Two of these carry the swinging glasses bin of a car's overhead console. Each goes in from outside through a 5.25 mm hole in the frame's side wall. Taking that wall's outer face as zero, the wall is 2 mm thick, the bin's boss begins at 2.3 mm, and its 4.1 mm hole opens into the bin at 10.7 mm. The bin turns 70° in the frame. Someone pulling on the open bin loads each hinge with 65 N across the axis. Outside the wall, the frame's skirt passes 4 mm from the axis. Each must go in by hand without tools. Yearly need: 400,000.

Pushed in once and then turned for years, the pin suits moulded acetal, which snaps and slides well. It locks to the bin and turns in the frame: a 5 mm journal runs in the 5.25 mm hole, and a 4 mm shank fills the boss.

The nose is split by a 1.6 mm slit and carries barbs 4.8 mm across. Each half bends in 0.45 mm for the barb's corners to pass the 4.1 mm hole, about 2.3 % strain over 6.5 mm, which acetal bears in a single push. The barbs then spring out behind the bin's wall.

The 7 mm head clears the skirt by 0.5 mm. A 2 mm core from the head keeps the thick end from sinking. At the boss's end, 65 N x 1.3 mm on the cored 4 mm section gives 15 MPa, which acetal bears easily. The mould parts along the axis, and a slide forms the core.

CAD program (CadQuery, mm):

```python
"""Hinge pin. Z = 0 is the head's underside, 0.26 mm outside the frame wall's outer face; the bin lies toward -Z."""

import cadquery as cq

PIN_D = 4
JOURNAL_D = 5
PIN_GRIP = 11.2
PIN_CORE = 2, -3

r, tip = PIN_D / 2, -PIN_GRIP - 2.5
hinge_pin = (
    cq.Workplane("XZ")
    .polyline([
        (0, 1.5), (0, tip), (r - 0.5, tip), (r + 0.4, tip + 2), (r + 0.4, -PIN_GRIP), (r, -PIN_GRIP),
        (r, -2.5), (JOURNAL_D / 2, -2.5), (JOURNAL_D / 2, 0), (3.5, 0), (3.5, 1.5),
    ])
    .close()
    .revolve(360, (0, 0, 0), (0, 1, 0))
)

# the split nose, flat on two sides, springs through the bin's wall
nose = cq.Workplane("XY", origin=(0, 0, tip))
split = nose.rect(1.6, 8).extrude(9)
flats = nose.pushPoints([(0, -2.5), (0, 2.5)]).rect(8, 2.2).extrude(-PIN_GRIP - tip)
hinge_pin = hinge_pin.cut(split).cut(flats)

hinge_pin = (
    hinge_pin.faces(">Z")
    .workplane(origin=(0, 0, 1.5))
    .hole(PIN_CORE[0], 1.5 - PIN_CORE[1])
)

result = hinge_pin
```
